- A flush pane in a robot's dark visor, through which an infrared receiver sees the charging dock's beacon.
- Datum: centre of the ball-shaped visor, with the camera's axis pointing forward.
- Visor: outside radius 48, inside radius 46.2. Its round hole is 9.7 mm across, parallel to the camera's axis and 13.6 mm above it.
- On the visor's inner face, the flange of the lens bezel reaches 7.6 mm from the camera's axis.
- Behind the pane, a light tube ends at radius 44.9.
- Fingers and paws may push it inward; indoor use, dry.
- It must look black and pass infrared.
- 60,000 a year.

A dark polycarbonate that passes infrared gives the black look and the signal path in one moulded piece. The pane is 9.6 mm across, 0.05 mm clear of the hole all round, and its outer face continues the 48 mm ball.

A push from outside pulls on the glue, which therefore needs area. A flange of 11.6 mm is bonded to the visor's inner face and offers about 32 mm². It can't be much wider: its lower edge is at 7.8 mm, and the bezel's flange ends at 7.6 mm. The inner face is a ball of 45.2 mm radius, which makes the flange 1 mm thick, the pane 2.8 mm, and leaves 0.3 mm to the light tube.

The hole is off the ball's centre, so both faces slope across the pane. Nothing keys it; the assembler turns it until it is flush, then bonds it.

The part in CadQuery (millimetres):

```python
"""Sensor window. The origin is the ball's centre; z, here called UP, points forward along the camera's axis, and y points up from it."""

import cadquery as cq

BALL_R = 48
WALL = 1.8
ROOM_R = BALL_R - WALL
PATCH_V, PATCH_D = 13.6, 9.6
PANE_RIM = 1
PANE_T = 1
UP = cq.Vector(0, 0, 1)


def rod(at, way, d, length):
    """A cylinder from a point along a direction."""
    return cq.Workplane(cq.Plane(origin=at, normal=way)).circle(d / 2).extrude(length)


def pane_rim(outline):
    """The flange by which a pane is bonded to the visor's inside."""
    return outline.extrude(BALL_R).intersect(cq.Workplane("XY").sphere(ROOM_R))


rim = cq.Workplane("XY").center(0, PATCH_V).circle(PATCH_D / 2 + PANE_RIM)
window = (
    rod((0, PATCH_V, 38), UP, PATCH_D, 12)
    .intersect(cq.Workplane("XY").sphere(BALL_R))
    .union(pane_rim(rim))
    .cut(cq.Workplane("XY").sphere(ROOM_R - PANE_T))
)

result = window
```
